Design the outlet guard over the pump of a pool robot. It must let 15 m³/h out upward and keep the 5.6 mm child's finger probe (IEC 61032, probe 19) from the propeller.

Datum: the pump's axis, with z = 0 at the lower end faces of two screw bosses under the deck. The bosses stand 43 to either side of the axis and take 2.9 mm thread-forming screws from below. The deck has a round hole of 72.6; its outer face lies at z 12.4 on the axis and rises 5 degrees to the rear. The pump's barrel, 71 inside and 74.2 outside, ends at z -2.3. The blades end about 25 below the bosses.

The guard is in full view, in sun and pool water, and people will lean on it. We build 40,000 robots a year, with one guard each.

A grid fine enough for the probe over its whole depth would choke the jet. I split the job. Deep ribs, 2.3 mm wide in two hexagons and 1.8 in the spokes, give stiffness and the look. Guards 1.6 wide and only 5 high sit at the foot between them. The widest opening then admits a circle of about 5.4, under the 5.6 of the probe.

It is moulded in coloured ASA for the sun. Ribs, guards and rim all stand on the foot plane and narrow upward, so one half of the mould is flat and no slide is needed.

The rim is about 72 across and fits the deck's 72.6 hole. The top is cut at 5 degrees to follow the deck and stands about 1.4 proud of it on the axis. Two ears, 2 thick, lie under the deck's bosses and take the screws from below, so no screw head shows. The foot stays 0.3 above the barrel.

CAD program (build123d, mm):

```python
"""Grille. About the pump's axis, its foot at z = 0, which is 2 below the brief's datum: the bosses end on the ears, at z = 2 here."""

from math import atan2, cos, radians, sin, tan
from build123d import *

DRAFT = 0.6
Z = Vector(0, 0, 1)
ST29 = (2.9, 2.3, 3.2, 6)
GRILLE_R = 36
GRILLE_Z = 244.8
GRILLE_TILT = 5
GRILLE_HEXAGONS, GUARD = (6.9, 20.6), (1.6, 5)  # across flats, halved; width and height of the guards low between them
GRILLE_SCREW_Y, GRILLE_FOOT = 43, 229


def outline(corners, inset=0.0):
    """A closed wire through corners (u, v) or (u, v, radius), moved inward by inset."""
    points = [Vector(c[0], c[1]) for c in corners]
    sense = 1 if sum(a.cross(b).Z for a, b in zip(points, points[1:] + points[:1])) > 0 else -1
    turns = []
    for k, (p, corner) in enumerate(zip(points, corners)):
        a, b = (p - points[k - 1]).normalized(), (points[(k + 1) % len(points)] - p).normalized()
        p = p + Z.cross(a + b) * (sense * inset / (1 + a.dot(b)))
        bend = atan2(a.cross(b).Z, a.dot(b))
        if len(corner) > 2:
            r = max(corner[2] - inset * (1 if bend * sense > 0 else -1), 0.3)
            run = r * tan(abs(bend) / 2)
            turns.append((p - a * run, p + (b - a).normalized() * (r / cos(bend / 2) - r), p + b * run))
        else:
            turns.append((p,))
    edges = []
    for turn, following in zip(turns, turns[1:] + turns[:1]):
        edges += [Edge.make_three_point_arc(*turn)] if len(turn) > 1 else []
        edges.append(Edge.make_line(turn[-1], following[0]))
    return Wire(edges)


def prism(plane, corners, length, draft=0.0, inset=0.0):
    """An outline drawn out along the plane's normal (against it, if length is negative), narrowing by the draft."""
    start = plane * outline(corners, inset)
    if not draft:
        return Solid.extrude(Face(start), plane.z_dir * length)
    return Solid.make_loft([start, plane.offset(length) * outline(corners, inset + abs(length) * tan(radians(draft)))], ruled=True)


def oblong(u0, u1, v0, v1, r=0):
    return [(u, v, r) if r else (u, v) for u, v in ((u0, v0), (u1, v0), (u1, v1), (u0, v1))]


def centred(u, v, length, width, r=0):
    return oblong(u - length / 2, u + length / 2, v - width / 2, v + width / 2, r)


def level(z):
    return Plane.XY.offset(z)


def turned(profile, at=(0, 0, 0)):
    """A profile (r, z) or (r, z, radius) revolved about an upright axis."""
    return Solid.revolve(Face(Plane.XZ * outline(profile)), 360, Axis.Z).moved(Pos(*at))


def polar(r, angle, centre=(0, 0)):
    return centre[0] + r * cos(radians(angle)), centre[1] + r * sin(radians(angle))


def around(count, r, centre=(0, 0), start=0):
    return [polar(r, start + 360 * k / count, centre) for k in range(count)]


def spun(shape, count, start=0):
    return [shape.rotate(Axis.Z, start + 360 * k / count) for k in range(count)]


def hexagon_rib(apothem, width, height):
    corners = around(6, apothem / cos(radians(30)), start=30)
    return prism(level(0), corners, height, DRAFT, -width / 2).cut(prism(level(0), corners, height, -DRAFT, width / 2))


height, (hub, ring), (width, low) = GRILLE_Z - GRILLE_FOOT, GRILLE_HEXAGONS, GUARD
with BuildPart() as grille:
    add(turned([(GRILLE_R - 2.8, 0), (GRILLE_R + 0.15, 0), (GRILLE_R - 0.15, 20), (GRILLE_R - 2.5, 20)]))
    add([hexagon_rib(apothem, 2.3, 20) for apothem in (hub, ring)])
    for r0, r1, start in ((hub, ring, 0), (ring / cos(radians(30)), GRILLE_R - 1.5, 30)):
        add(spun(prism(level(0), oblong(r0, r1, -0.9, 0.9), 20, DRAFT), 6, start))
    # Guards low in its openings leave no gap for a child's finger, the 5.6 mm probe 19 of IEC 61032
    outer = (ring + GRILLE_R - 1.6) / 2
    add([hexagon_rib((hub + ring) / 2, width, low), prism(level(0), centred(0, 0, 2 * hub, width), low, DRAFT), turned([(outer - width / 2, 0), (outer + width / 2, 0), (outer + width / 2 - 0.1, low), (outer - width / 2 + 0.1, low)])])
    split(bisect_by=Plane((0, 0, height), z_dir=(-sin(radians(GRILLE_TILT)), 0, cos(radians(GRILLE_TILT)))), keep=Keep.BOTTOM)
    with BuildSketch():  # ears
        SlotCenterToCenter(2 * GRILLE_SCREW_Y, 9, rotation=90)
        Circle(GRILLE_R - 1.5, mode=Mode.SUBTRACT)
        with Locations((0, GRILLE_SCREW_Y), (0, -GRILLE_SCREW_Y)):
            Circle(ST29[2] / 2, mode=Mode.SUBTRACT)
    extrude(amount=2)

result = grille.part
```
